The suction cups of a carton gripper hang from a rectangular frame of slotted rails, and this is the rail across each end. It fits between two side rails, 40 mm high, whose inner faces are 360 mm apart. Two more rails meet its inner face at right angles, 70 mm to each side of the middle, and carry the frame.

All joints use 28 mm corner brackets with M5 slot nuts for a 6 mm slot, set 10 mm above the rail's mid-height. With a 50 kg carton each end of the rail is pulled down with about 125 N. Fitters move the cups to suit new cartons. The frame hangs at the far end of a balanced arm, so every gram counts; 120 rails a year.

The brackets and slot nuts call for a slotted profile, and stock aluminium in the 20 series has the right 6 mm slot. I take the 20 by 40 mm size and stand it upright, level with the side rails.

Each end is pulled with 125 N at 110 mm from the nearest carrying rail, so the bending moment is 13.8 N m. A solid bar of this size has 5,333 mm³ of section modulus; even if the slots left only a third of it, the stress would be 8 MPa. Stiffness and light weight are both in hand.

The inner face has two slots, 10 mm above and below the middle, and the upper one takes the brackets. The outer face is smooth, so it gathers no dust and doesn't scuff cartons. Making it is one square saw cut at each end, 360 mm apart, in 6063-T6; no coating follows.

CAD program (FreeCAD, mm):

```python
"""End rail."""

import FreeCAD as App
import Part
from FreeCAD import Vector

FRAME_W = 400
RAIL_W, RAIL_H, RAIL_CORE, SLOT_MOUTH, SLOT_LIP, SLOT_W, SLOT_DEPTH = 20, 40, 4.2, 6.2, 1.8, 11, 6.5  # 20 series, slot 6


def rail_slot():
    """One T-slot, from the middle of its face inward."""
    half = [(SLOT_MOUTH / 2, 0), (SLOT_MOUTH / 2, SLOT_LIP), (SLOT_W / 2, SLOT_LIP), (SLOT_W / 2, SLOT_LIP + 1.4), (SLOT_W / 2 - 2.8, SLOT_DEPTH)]
    return half + [(-a, b) for a, b in half[::-1]]


def rail(length):
    """Along x; the face toward +y has two slots, top and bottom one each, and the outer face is smooth."""
    x = -length / 2
    body = Part.makeBox(length, RAIL_W, RAIL_H, Vector(x, -RAIL_W / 2, -RAIL_H / 2))

    points = [Vector(x, a, b) for a, b in rail_slot()]
    slot = Part.Face(Part.makePolygon(points + points[:1])).extrude(Vector(length, 0, 0))
    cuts = []
    for y, z, angle in [
        (0, -RAIL_H / 2, 0),
        (0, RAIL_H / 2, 180),
        (RAIL_W / 2, -RAIL_H / 4, 90),
        (RAIL_W / 2, RAIL_H / 4, 90),
    ]:
        place = App.Placement(Vector(0, y, z), App.Rotation(Vector(1, 0, 0), angle))
        cuts.append(slot.transformed(place.toMatrix()))

    for z in (-RAIL_H / 4, RAIL_H / 4):
        cuts.append(Part.makeCylinder(RAIL_CORE / 2, length, Vector(x, 0, z), Vector(1, 0, 0)))

    cuts.append(Part.makeBox(length, 11, 8, Vector(x, -2.5 - 11 / 2, -8 / 2)))
    return body.cut(cuts)


def make_end_rail():
    return rail(FRAME_W - 2 * RAIL_W)


result = make_end_rail()
Part.show(result)
```
